After a servo motor's stator is wound, each of its nine slots has to be closed toward the rotor, and its two coils, which may belong to phases 750 V apart, kept from touching; that takes 90,000 pieces a year, pushed in lengthwise and then impregnated, in a class F winding. The teeth beside a slot lean 20 degrees either way from its middle plane; measured from the motor's axis along each tooth, a liner flap ends its thickness at 15.05 mm and the coil begins at 15.35 mm, and the flaps leave a 1.7 mm gap between them. Between the coils there is 1.7 mm at 16 mm radius, widening to 4.6 mm at 20.1 mm, where the slot's lined floor lies, and the 35 mm stack has a pocket 2.6 mm deep in the insulator at each end.

One piece has to close the gap and part the coils, in a space only 0.3 mm high under them. I use 0.25 mm laminate of polyester film and aramid, laser-cut as a strip and creased hot over a form. Moulding a wall this thin over 40 mm would be hard to fill.

The section is a T. Two wings follow the 20 degree lean of the flaps and lap each by 1.55 mm, so there is no straight way from coil to tooth tip. The strip's middle is folded double into a stem 1.2 mm wide, which passes the 1.7 mm between the coils with about 0.2 mm on each side. It reaches to 19.9 mm radius, just short of the lined floor, so it stands between the coils over nearly their full depth.

At 40 mm long it runs 2.5 mm past the stack at both ends, into the pockets, which lengthens the creepage path to the iron.

The part in CadQuery (millimetres):

```python
"""Slot wedge. It closes a slot after winding: the wings lie between coils and liner flaps, and the fold parts the two phases."""

import math
import cadquery as cq

SHEET = 0.35
SHEETS = 100
STACK = SHEET * SHEETS
SLOTS = 9
TOOTH = 4.8
TOOTH_ROOT = 14.8
LINER_T, LINER_R, LINER_FLAP = 0.25, 0.3, 2.1  # the flaps reach past the teeth's tips and leave 1.7 for the needle
LINER_OVER = 2.5  # creepage: liners and wedges reach so far into the end insulators
WEDGE_LAP, WEDGE_FIN, WEDGE_TOP = 1.55, 1.2, 19.9  # lap on each flap; width and reach of the fold between two coils


def polar(radius, degrees):
    return radius * math.cos(math.radians(degrees)), radius * math.sin(math.radians(degrees))


def beside_tooth(along, off):
    """A point given along and off a tooth's middle line, in the frame of the slot that follows it; the slot lies on +x."""
    c, s = polar(1, 180 / SLOTS)
    return along * c + off * s, off * c - along * s


LINER_L = STACK + 2 * LINER_OVER


def wedge_side(along, leg):
    """One face line of half a slot wedge: the wing's tip, its corner, and the start of the fold's round end."""
    c, s = polar(1, 180 / SLOTS)
    return [beside_tooth(along, TOOTH / 2 + LINER_FLAP - WEDGE_LAP), ((along - leg * s) / c, -leg), (WEDGE_TOP - WEDGE_FIN / 2, -leg)]


outer_r = WEDGE_FIN / 2
inner_r = outer_r - LINER_T
outer = wedge_side(TOOTH_ROOT + 2 * LINER_T, outer_r)
inner = wedge_side(TOOTH_ROOT + LINER_T, inner_r)
nose = WEDGE_TOP - outer_r
outer_mid, inner_mid = polar(outer_r, -45), polar(inner_r, -45)

half = (
    cq.Workplane("XY")
    .moveTo(*outer[0])
    .lineTo(*outer[1])
    .lineTo(*outer[2])
    .threePointArc((nose + outer_mid[0], outer_mid[1]), (WEDGE_TOP, 0))
    .lineTo(WEDGE_TOP - LINER_T, 0)
    .threePointArc((nose + inner_mid[0], inner_mid[1]), inner[2])
    .lineTo(*inner[1])
    .lineTo(*inner[0])
    .close()
    .extrude(LINER_L)
)
for corner, radius in ((outer[1], LINER_R), (inner[1], LINER_R + LINER_T)):
    half = half.edges(cq.selectors.NearestToPointSelector((*corner, LINER_L / 2))).fillet(radius)

result = half.union(half.mirror("XZ"))
```
